A water electrolyser stack has 23 flat cells in series. This plate separates two neighbouring cells and carries the current between them.

Sizes are in mm from the plate's centre, seen from its electrolyte side, y up.

- Current: 80 A peak. A clip-on voltage lead must reach the plate from above.
- Frames 154 square and 4.2 thick repeat at a pitch of 5, with gaskets against both faces.
- Electrolyte side: a ring of bore 104 lies on the plate and holds a screen's rim 0.8 above it. Liquid enters low and leaves high through ring notches at x = ±3, ±9 and so on to ±33.
- Hydrogen side: gas at 10 bar, 15 in proof, drains behind a screen 100 across.
- Screens press at up to 2 MPa.
- Manifolds: 12 bore at ±(60, 60), 8 bore at ±(55, −55).
- Guide pins: diameter 8 at ±(69, −38).
- Sleeved rods, diameter 10: three a side, 85.5 out, at 0 and ±47.5, each with 0.5 a side of play in the end plates.
- 0.1 M potassium hydroxide, 80 °C.
- 6,600 a year.

The frames leave 0.8 mm for the sheet, yet both faces need flow paths. Pressing gives both: liquid and bubbles rise between 17 upright ribs, and the ribs' hollow backs drain the hydrogen.

The ribs are 0.8 high, level with the ring's shelf, so the screen lies flat. Their 6 mm pitch puts a channel at every notch. Rounded crests keep a flat about 1.9 wide, which carries 2 × 6 / 1.9 = 6.3 MPa, little for nickel. The ribs stay inside the ring's bore, leaving flat sheet for ring and gaskets.

Nickel 200 conducts well and withstands warm alkali on both faces. At 6,600 a year a die pays. The blank has trim stock; holes and outline are cut after pressing, which draws the sheet in.

The 160 square outline clears the sleeves by 0.5, more than the 0.2 a side of play in the 8.4 pin holes. With the rods' own 0.5 the play adds up to 0.7, so an edge can still touch a sleeve. The sleeve insulates it, but the trimmed edges must be deburred so that they don't cut in. An ear 13 wide passes between two top rods and ends 9.5 above their sleeves, where a clip can reach it.

CAD program (build123d, mm):

```python
"""Bipolar plate."""

import math
from build123d import *

PACK_W = 160
PACK_R = 3
SHEET_T = 0.8
EAR_W = 13
EAR_H = 20
EAR_X = 30
EAR_R = 3
EAR_ROOT_R = 2
LIQUID_OFFSET = 60
GAS_OFFSET = 55
LIQUID_D = 12
GAS_D = 8
INLET, OUTLET = (-LIQUID_OFFSET, -LIQUID_OFFSET), (LIQUID_OFFSET, LIQUID_OFFSET)
GAS_OUTLET, GAS_PLUGGED = (GAS_OFFSET, -GAS_OFFSET), (-GAS_OFFSET, GAS_OFFSET)
LIQUID_PORTS = [INLET, OUTLET]
GAS_PORTS = [GAS_OUTLET, GAS_PLUGGED]
ANODE_D = 113
PLAY = 0.4  # on the diameter, round the guide pins
RIBS = 17
RIB_PITCH = 6
RIB_W = 4.8
RIB_H = 0.8
RIB_SLOPE = 45
RIB_R = 0.8
FIELD_D = 102  # round the ribs' feet
PIN_D = 8
PIN_HOLE = PIN_D + PLAY
PIN_X, PIN_Y = 69, 38
PINS = [(-PIN_X, PIN_Y), (PIN_X, -PIN_Y)]


def layer_holes(liquid_d=LIQUID_D, gas_d=GAS_D, ported=True):
    """The two guide pin holes of a layer, and its four manifold holes."""
    with BuildSketch() as holes:
        with Locations(*PINS):
            Circle(PIN_HOLE / 2)
        if ported:
            with Locations(*LIQUID_PORTS):
                Circle(liquid_d / 2)
            with Locations(*GAS_PORTS):
                Circle(gas_d / 2)
    return holes.sketch


def rib_outlines(width):
    """The ribs in plan, each as long as the round field allows."""
    reach = (FIELD_D - RIB_W) / 2
    with BuildSketch() as ribs:
        for k in range(RIBS):
            x = (k - (RIBS - 1) / 2) * RIB_PITCH
            with Locations((x, 0)):
                SlotCenterToCenter(round(2 * math.sqrt(reach**2 - x**2)), width, rotation=90)
    return ribs.sketch


def bipolar_blank():
    holes = layer_holes()
    with BuildPart() as blank:
        with BuildSketch() as outline:
            RectangleRounded(PACK_W, PACK_W, PACK_R)
            with Locations((EAR_X, (PACK_W + EAR_H) / 2)):
                Rectangle(EAR_W, EAR_H)
            root, tip = outline.vertices().filter_by_position(Axis.X, EAR_X - EAR_W, EAR_X + EAR_W).group_by(Axis.Y)
            fillet(root, EAR_ROOT_R)
            fillet(outline.vertices().group_by(Axis.Y)[-1], EAR_R)
            add(holes, mode=Mode.SUBTRACT)
        extrude(amount=SHEET_T)
    return blank.part


blank = bipolar_blank()

ribs = rib_outlines(RIB_W)
hollows = rib_outlines(RIB_W - 2 * SHEET_T * math.tan(math.radians(RIB_SLOPE / 2)))
with BuildPart() as plate:
    add(blank)
    extrude(Pos(0, 0, SHEET_T) * ribs, amount=RIB_H, taper=90 - RIB_SLOPE)
    extrude(hollows, amount=RIB_H, taper=90 - RIB_SLOPE, mode=Mode.SUBTRACT)
    for radius, heights in ((RIB_R, (SHEET_T, RIB_H)), (RIB_R + SHEET_T, (0, SHEET_T + RIB_H))):
        field = [e for e in plate.edges().filter_by(Plane.XY) if e.center().length < ANODE_D / 2]
        fillet([e for e in field if any(math.isclose(e.center().Z, z, abs_tol=0.01) for z in heights)], radius)

result = plate.part
```
